Output shaft for a pneumatic rotary actuator, 34.5 N m. Heights are from the axis of the cylinder it crosses at right angles.

- A rack 26 high, centred on z = 0, drives it with up to 3,117 N. The rack has module 1.75 and 20° teeth, its reference line 12.78 from the shaft's axis. At mid-stroke one of its teeth points straight at that axis. 1 mm of rack must give 4.68°. The frame behind the shaft is 15.5 away.
- Two 6003 bearings (17 x 35 x 10) face each other at z = -25.2 and +24.8, with 0.2 of end play above that. Inner rings are 22.8 outside. The shaft slides into both by hand.
- The customer's hub: 17 g6 up to z = 78.8, with a 6 x 6 x 30 key ending 5 below the tip and pointing along the rack at mid-stroke.
- Hub loads at z = 58.8: 588 N down, 196 N up, 294 N across.

Nothing may pass below z = -38. Make 2,000 a year.

4.68° per millimetre means a pitch radius of 12.25, so 14 teeth. The rack's line lies 0.53 further out, a shift of 0.3, which also avoids undercut. The root is 21.2 in diameter. A separate pinion on a 17 shaft would have a rim of only 2 mm, so the teeth are cut on the shaft itself.

It is C45, turned between centres, hobbed with a tooth in line with the keyway, induction hardened on the teeth, and ground on journals and shoulders. The tips reach 14.5, 1.0 clear of the frame.

The shoulders are 50 apart. A 20.6 collar at each touches the inner ring only, and a 16.4 relief beside it lets the wheel run out. Both journals are 16.99, which slides through the bearings.

The keyway is 3.5 deep. Counting just the 13.5 left as a round bar, torsion is 71 MPa, well within the steel. The lower end stops at z = -37.3.

The model, in CadQuery:

```python
"""Pinion shaft. z = 0 is the axis of the bore; the keyway looks to -x."""

from math import acos, cos, degrees, pi, radians, sin, tan
import cadquery as cq

DRILL_POINT = 140
SIDE = 76
TOP = SIDE / 2
BEARING_W = 10
LOWER_SEAT = -35.2
SHAFT_D = 17
JOURNAL_D = SHAFT_D - 0.01  # g6 from end to end, so that the shaft slides into both bearings by hand
SHAFT_TIP = TOP + 40.8
SHAFT_FOOT = -37.3
SHAFT_CHAMFER = 0.8
MODULE, TEETH, SHIFT, PRESSURE_ANGLE, BACKLASH = 1.75, 14, 0.3, 20, 0.15
PITCH_R = MODULE * TEETH / 2
TIP_R = PITCH_R + MODULE * (1 + SHIFT)
ROOT_R = PITCH_R - MODULE * (1.25 - SHIFT)
SHOULDER_SPAN = 50
LOWER_SHOULDER = LOWER_SEAT + BEARING_W
UPPER_SHOULDER = LOWER_SHOULDER + SHOULDER_SPAN
COLLAR_D, COLLAR_H = 20.6, 0.6  # bears on the inner ring only
TOOTH_CHAMFER = 1.5
GRIND_RELIEF_D, GRIND_RELIEF_W = 16.4, 1.5
CENTRE_D, CENTRE_PILOT, CENTRE_DEPTH = 4, 2, 4
KEY_W = 6
KEY_L = 30
KEYWAY_W, KEYWAY_DEPTH, KEYWAY_ROOT = KEY_W - 0.02, 3.5, 0.2  # P9
KEY_FROM_TIP = 5
KEY_MID = SHAFT_TIP - KEY_FROM_TIP - KEY_L / 2


def point_length(d):
    """Length of a drill's point."""
    return d / 2 / tan(radians(DRILL_POINT / 2))


def turned(*outline):
    """A solid of revolution about z, from (radius, z) corners."""
    return cq.Workplane("XZ").polyline(outline).close().revolve(360, (0, 0, 0), (0, 1, 0))


def polar(r, angle):
    return cq.Vector(r * cos(radians(angle)), r * sin(radians(angle)), 0)


def pinion_section():
    """Involute teeth, one of them on +x."""
    alpha = radians(PRESSURE_ANGLE)
    base = PITCH_R * cos(alpha)
    half = (MODULE * (pi / 2 + 2 * SHIFT * tan(alpha)) - BACKLASH) / 2 / PITCH_R + tan(alpha) - alpha
    radii = [base + (TIP_R - base) * (k / 5) ** 2 for k in range(6)]
    flank = [(r, degrees(half - tan(acos(base / r)) + acos(base / r))) for r in radii]
    step = 360 / TEETH
    foot = step / 2 - 1.2
    edges = []
    for mid in (k * step for k in range(TEETH)):
        for side in (-1, 1):
            start = mid + side * flank[0][1]
            edges.append(cq.Edge.makeSpline([polar(r, mid + side * a) for r, a in flank]))
            edges.append(cq.Edge.makeTangentArc(polar(base, start), polar(-1, start), polar(ROOT_R, mid + side * foot)))
        edges.append(cq.Edge.makeThreePointArc(polar(TIP_R, mid - flank[-1][1]), polar(TIP_R, mid), polar(TIP_R, mid + flank[-1][1])))
        edges.append(cq.Edge.makeThreePointArc(polar(ROOT_R, mid + foot), polar(ROOT_R, mid + step / 2), polar(ROOT_R, mid + step - foot)))
    return cq.Wire.assembleEdges(edges)


def shaft_end(shoulder, end):
    """(radius, z) from the teeth out to one end of the shaft: chamfer, collar, grinding relief, journal, centre hole."""
    way = 1 if end > shoulder else -1
    teeth = shoulder - way * COLLAR_H
    cone = (CENTRE_D - CENTRE_PILOT) / 2 / tan(radians(30))
    return [(TIP_R, teeth - way * TOOTH_CHAMFER), (TIP_R - TOOTH_CHAMFER, teeth), (COLLAR_D / 2, teeth), (COLLAR_D / 2, shoulder), (GRIND_RELIEF_D / 2, shoulder),
            (GRIND_RELIEF_D / 2, shoulder + way * GRIND_RELIEF_W), (JOURNAL_D / 2, shoulder + way * GRIND_RELIEF_W), (JOURNAL_D / 2, end - way * SHAFT_CHAMFER),
            (JOURNAL_D / 2 - SHAFT_CHAMFER, end), (CENTRE_D / 2, end), (CENTRE_PILOT / 2, end - way * cone), (CENTRE_PILOT / 2, end - way * CENTRE_DEPTH),
            (0, end - way * (CENTRE_DEPTH + point_length(CENTRE_PILOT)))]


blank = turned(*shaft_end(UPPER_SHOULDER, SHAFT_TIP), *shaft_end(LOWER_SHOULDER, SHAFT_FOOT)[::-1])
teeth = cq.Workplane("XY").add(pinion_section()).toPending().extrude(SHOULDER_SPAN)
gaps = (
    cq.Workplane("XY")
    .circle(TIP_R + 1)
    .extrude(SHOULDER_SPAN)
    .cut(teeth)
    .translate((0, 0, LOWER_SHOULDER))
)
keyway = (
    cq.Workplane("YZ", origin=(-SHAFT_D / 2, 0, KEY_MID))
    .slot2D(KEY_L, KEYWAY_W, 90)
    .extrude(KEYWAY_DEPTH)
    .faces(">X")
    .edges()
    .fillet(KEYWAY_ROOT)
)

result = blank.cut(gaps).cut(keyway)
```
